Design the panel that closes the hollow underside of a model aeroplane's wing half. Distances are ahead of the trailing edge / out along the wing, in mm.

- It lies in a flat rebate 2 mm deep, which ends 537 out. The root edge is turned 1° to the wing's chord: it lies 3.9 out at the rear and 6.3 out at the front. The front edge runs from 178 ahead at the root to 141 at the tip.
- The rear edge meets the aileron's hinge face at 42.6 ahead; between 26 and 148 out, the rebate reaches back to 22 ahead.
- Backed by ribs at 115, 230 and 345 out, a spar at 140 ahead and a strip at 89 ahead.
- Keep clear: servo and arm, 97 to 129.4 ahead, 293.4 to 331 out; a 4 mm bolt at 161.5/34; a plug drawn through at 100/19, needing 9 mm.
- The wing half carries 15 N of lift.
- The maker's moulds fill no wall under 3 mm.
- 40,000 a year, half for each side.

A 2 mm panel is too thin for the moulds, so it is cut from 2 mm foam sheet by one stroke of a steel-rule die. The sheet is flat and has no upper or lower side, so the same piece turned over fits the other wing, and one die serves all 40,000.

The outline stays 0.3 mm inside the rebate all round, and 0.3 mm short of the hinge face, so that it can't foul the aileron. Corners are rounded by 2 to 3 mm.

One window of about 34 × 39 mm clears the servo, its arm and the rod's connector. The bolt hole is 6 mm, which gives the 4 mm bolt 1 mm all round. The lead hole is the full 9 mm that the plug needs. Everything else stays closed, because the skin, glued to ribs and spar, makes the wing a box that resists twist.

The part in CadQuery (millimetres):

```python
"""Wing skin. x runs aft from the trailing edge, so distances ahead are negative; y runs out along the wing, and z = 0 is mid-thickness.
WING and BOLTS are placed in the aeroplane's frame: x aft from its nose, y from its centre line, z up from the floor."""

import math
import cadquery as cq

SEAM = 0.3
HALF_SPAN = 550
ROOT_CHORD = 187
TIP_CHORD = 149
DIHEDRAL, INCIDENCE, EDGE_SWEEP = 2.5, 1, 1
WING = (
    cq.Location((370, 0, 225.5))
    * cq.Location((0, 0, 0), (1, 0, 0), DIHEDRAL)
    * cq.Location((0, 0, 0), (0, 1, 0), INCIDENCE)
    * cq.Location((0, 0, 0), (0, 0, 1), EDGE_SWEEP)
)
NOSE_L = 8
SKIN_T = 2
SKIN_Y = (3.2, 537)
SKIN_TAB_X, SKIN_TAB_Y = -22, (26, 148)  # inboard of the aileron the skin reaches further aft
LEAD_X = -100
LEAD_Y = 19
LEAD_HOLE = 9
AILERON_CHORD = 42
AILERON_HORN_Y = 327
BOLTS = [(208, 31, 249.2), (208, -31, 249.2), (308, 0, 242.6)]  # under the heads
BOLT_D = 4
NUT_TOPS = (229.3, 226.3)
HINGE_GAP = 0.6
SERVO_SHIFT = 5.35
SERVO_LUG_L = 32
SPLINE_Z = 29.5
ARM_T = 1.5
ROD_LIFT = 2.5
WING_ARM_R = 12
WING_SERVO_X = -108


def tan(degrees):
    return math.tan(math.radians(degrees))


ROD_H = SPLINE_Z + ARM_T + ROD_LIFT


def upright(corners, z0, z1):
    """A prism from z0 to z1 through (x, y, corner radius)."""
    body = cq.Workplane("XY", origin=(0, 0, z0)).polyline([c[:2] for c in corners]).close().extrude(z1 - z0)
    for x, y, r in corners:
        body = body.edges("|Z").edges(cq.selectors.NearestToPointSelector((x, y, (z0 + z1) / 2))).fillet(r)
    return body


def wing_chord(y):
    return ROOT_CHORD + (TIP_CHORD - ROOT_CHORD) * y / HALF_SPAN


def skin_outline(inset):
    """The lower skin's plan, inset all round; its root edge runs with the plane's centre line, and its rebate out through the hinge face."""
    root = lambda x: SKIN_Y[0] + inset - x * tan(EDGE_SWEEP)
    tip, back, front = SKIN_Y[1] - inset, -AILERON_CHORD - (HINGE_GAP + inset if inset else 0), lambda y: NOSE_L + 1 + inset - wing_chord(y)
    tab, y0, y1, nose = SKIN_TAB_X - inset, SKIN_TAB_Y[0] + inset, SKIN_TAB_Y[1] - inset, front(SKIN_Y[0])
    return [(front(root(nose)), root(nose), 3), (back, root(back), 3), (back, y0, 2), (tab, y0, 3), (tab, y1, 3), (back, y1, 2), (back, tip, 3), (front(tip), tip, 3)]


def wing_skin_plan():
    """Outline, servo window, bolt hole and lead hole of the lower skin."""
    servo_x, servo_y = WING_SERVO_X, AILERON_HORN_Y - ROD_H
    bolt_x, bolt_y, _ = (WING.inverse * cq.Location((BOLTS[0][0], BOLTS[0][1], NUT_TOPS[0]))).toTuple()[0]
    x0, x1, y0, y1 = servo_x - SERVO_SHIFT - SERVO_LUG_L / 2 - 0.5, servo_x + WING_ARM_R, servo_y - 0.5, servo_y + ROD_H + 5
    return skin_outline(SEAM), [(x0, y0, 1), (x1, y0, 1), (x1, y1, 1), (x0, y1, 1)], [(bolt_x, bolt_y, BOLT_D + 2), (LEAD_X, LEAD_Y, LEAD_HOLE)]


rim, window, holes = wing_skin_plan()
skin = upright(rim, -SKIN_T / 2, SKIN_T / 2).cut(upright(window, -SKIN_T, SKIN_T))
for x, y, d in holes:
    skin = skin.cut(cq.Workplane("XY").moveTo(x, y).circle(d / 2).extrude(SKIN_T, both=True))

result = skin
```
